- This is the right side wall of the tower frame in a benchtop pipetting instrument.
- Datum: lower front corner; y rearward, z up.
- Stands on a cast base; M6 screws come up at y 11.5, 71.5 and 118.5.
- A 12.7 mm cross plate meets its inner face, centred at y 51.5, from z 0 to 447.
- Sheet panels close the frame at y 0, y 130 and z 613.5.
- A plastic cover lies flat on the outer face, held by M4 screws from inside at (y, z) = (116.5, 154), (76.5, 399), (116.5, 584) and (21.5, 584).
- A circuit board's USB tab, 26 mm high, reaches through at y 93.5, z 47.
- A radio antenna, 10 mm wide and 40 mm high, sits on the cover at y 65, z 513.5 and needs 30 mm free of metal.
- Load: 500 N upward, acting 73.5 mm ahead of the front edge.
- Needed: 300 a year.

A flat 6061-T6 plate, milled to 130 x 613.5 mm and anodised, does the whole job. The 500 N acts 138.5 mm ahead of the plate's middle, so the moment is 69 N m and the stress stays below 3 MPa, even beside the USB opening.

Strength therefore doesn't set the 12.7 mm thickness; the edges do. An M6 thread in the bottom edge keeps 3.3 mm of metal on either side. The panels' M3 threads sit in the other edges.

The upper window is 80 x 100 mm and leaves the antenna 35 mm at the sides and 30 mm above and below. The lower opening, 26 x 38 mm, passes the USB tab. The M5 screws into the cross plate are counterbored 6 mm deep, so that the cover lies flat over their heads.

The part in CadQuery (millimetres):

```python
"""Right cheek."""

import cadquery as cq

SHEET, PLATE = 1.52, 12.7
PITCH = {3: 0.5, 4: 0.7, 5: 0.8, 6: 1, 8: 1}
CLEARANCE = {3: 3.4, 4: 4.5, 5: 5.5, 6: 6.6}
CAP_HEAD = {3: 5.5, 4: 7, 5: 8.5, 6: 10}
FOOT_H = 10
BASE_H = 51
BASE_WALL = 7
BASE_TOP = FOOT_H + BASE_H
HEIGHT = 676
PANEL_Y = 72
BACK_Y = 205
USB_Y, USB_Z = 167, 108
FRAME_Y, FRAME_D, CHEEK_H = PANEL_Y + SHEET, BACK_Y - PANEL_Y - 2 * SHEET, HEIGHT - SHEET - BASE_TOP
WINDOW = (FRAME_D / 2, CHEEK_H - 100)
SADDLE_Y, LIFT_GUIDE_H = 78, 28
UPRIGHT_Y = SADDLE_Y + PLATE + LIFT_GUIDE_H
TAB_W = 26

# Screw places in the cheek's own frame
CHEEK_SCREWS = [(UPRIGHT_Y + PLATE / 2 - FRAME_Y, z - BASE_TOP) for z in (85, 230, 400, 490)]
COVER_SCREWS = [(y - FRAME_Y, z - BASE_TOP) for y, z in ((190, 215), (150, 460), (190, 645), (95, 645))]
FRAME_SCREWS = [(y - FRAME_Y, 0) for y in (85, 145, 192)]
FRONT_PANEL_SCREWS = [(0, 127 + 125 * k - BASE_TOP) for k in range(4)]
BACK_PANEL_SCREWS = [(100 + 265 * k - BASE_TOP, 0) for k in range(3)]
ROOF_SCREWS = [(0, y - FRAME_Y) for y in (85, 192)]


def opening(y, z, width, height, radius):
    return (
        cq.Workplane("YZ", origin=(0, y, z))
        .box(width, height, 2 * PLATE)
        .edges("|X")
        .fillet(radius)
    )


def tapped_holes(seat, places, d, length):
    """Threads that run two pitches past these screws, with the tap drill two more."""
    thread = seat.pushPoints(places).circle(d / 2).extrude(-length - 2 * PITCH[d])
    drill = seat.pushPoints(places).circle((d - PITCH[d]) / 2).extrude(-length - 4 * PITCH[d])
    return thread.union(drill)


cheek = (
    cq.Workplane("YZ")
    .rect(FRAME_D, CHEEK_H, centered=False)
    .extrude(PLATE / 2, both=True)
    .cut(opening(USB_Y - FRAME_Y, USB_Z - BASE_TOP, 26, TAB_W + 12, 7))
    .cut(opening(*WINDOW, FRAME_D - 50, 100, 12))
)

# Clearance holes, counterbored for the cheek screws
outside = cq.Workplane("YZ", origin=(PLATE / 2, 0, 0))
cheek = (
    cheek.copyWorkplane(outside)
    .pushPoints(CHEEK_SCREWS)
    .cboreHole(CLEARANCE[5], CAP_HEAD[5] + 1, 6)
)
cheek = cheek.copyWorkplane(outside).pushPoints(COVER_SCREWS).hole(CLEARANCE[4])

# Tapped holes in the four edges, each measured from under the screw's head
under_ceiling = cq.Workplane("YX", origin=(0, 0, -BASE_WALL))
front = cq.Workplane("XZ", origin=(0, PANEL_Y - FRAME_Y, 0))
back = cq.Workplane("ZX", origin=(0, BACK_Y - FRAME_Y, 0))
roof = cq.Workplane("XY", origin=(0, 0, HEIGHT - BASE_TOP))
cheek = (
    cheek.cut(tapped_holes(under_ceiling, FRAME_SCREWS, 6, 20))
    .cut(tapped_holes(front, FRONT_PANEL_SCREWS, 3, 8))
    .cut(tapped_holes(back, BACK_PANEL_SCREWS, 3, 8))
    .cut(tapped_holes(roof, ROOF_SCREWS, 3, 8))
)

result = cheek
```
